When a dump truck's empty body is locked up for service, a pin on each side holds it through two hinge ears. The inner ear is welded to a 245 mm cross tube, and about 300 kN at its lock eye would twist that tube. Design the piece that takes this load to the frame rail instead.

From the hinge axis, the lock eye is 383 ahead and 83 above, and the tube's centre is 280 straight below. The rail's outer face and the ear's near face are parallel and 118 apart. The rail runs from 440 below the hinge to a flange 160 above it. The ear's lower edge rises from 455 below at 175 ahead to 13 above at 473 ahead; its upper edge falls from 173 above at 473 ahead to 130 above at 130 behind. It's outdoors in mud, and 60 are needed a year.

The shortest path from ear to rail is straight across the 118 gap, so this is a plain rectangle of 25 mm S355, 118 × 410, cut from plate. It stands upright across the truck, and its two long edges are welded to rail and ear.

I place it 265 to 290 ahead of the hinge, about 100 behind the lock eye. Further forward the ear gets too shallow for a long weld. Further back the eye's lever on the stay grows. At this place the ear reaches from at least 274 below the hinge to 158 above. The stay runs from 260 below to 150 above, so both welds lie wholly on the ear's face and end 10 below the flange.

The ear would turn about the tube, so 300 kN at the eye, 383 ahead, puts 300 × 383 / 277.5 = 414 kN on the stay. In shear, that on 410 × 25 is 40 MPa, which S355 carries easily. A flat plate also holds no mud.

CAD program (build123d, mm):

```python
"""Ear stay. From the rail to the inner ear's nose: it takes the locked body's weight off the tail tube.
x runs out from the truck's middle and y up from the ground, with the hinge axis at y = 2590; z is the plate's thickness."""

from build123d import *

FRAME_TOP = 2780
FLANGE_T = 30
WEB_T = 25
WEB_X = 305
WEB_TOP = FRAME_TOP - FLANGE_T
LUG_X = 500
LUG_T = 80
EAR_T = 40
HINGE_FLANGE_T = 7
HINGE_FLOAT = 5
EAR_GAP = LUG_T + 2 * (HINGE_FLANGE_T + HINGE_FLOAT)
EAR_XS = (LUG_X + (LUG_T - EAR_GAP) / 2 - EAR_T, LUG_X + (LUG_T + EAR_GAP) / 2)
TAIL_TUBE_Z = 2310


def outline(*points, plane=Plane.XY):
    """A closed outline through (x, y) corners; (x, y, r) rounds that corner."""
    with BuildSketch(plane) as sketch:
        Polygon(*[p[:2] for p in points], align=None)
        for x, y, radius in [p for p in points if len(p) == 3]:
            fillet(sketch.vertices().sort_by_distance((x, y, 0))[0], radius)
    return sketch.sketch


with BuildPart() as part:
    extrude(outline((WEB_X + WEB_T, TAIL_TUBE_Z + 20), (EAR_XS[0], TAIL_TUBE_Z + 20), (EAR_XS[0], WEB_TOP - 10), (WEB_X + WEB_T, WEB_TOP - 10)), WEB_T)

result = part.part
```
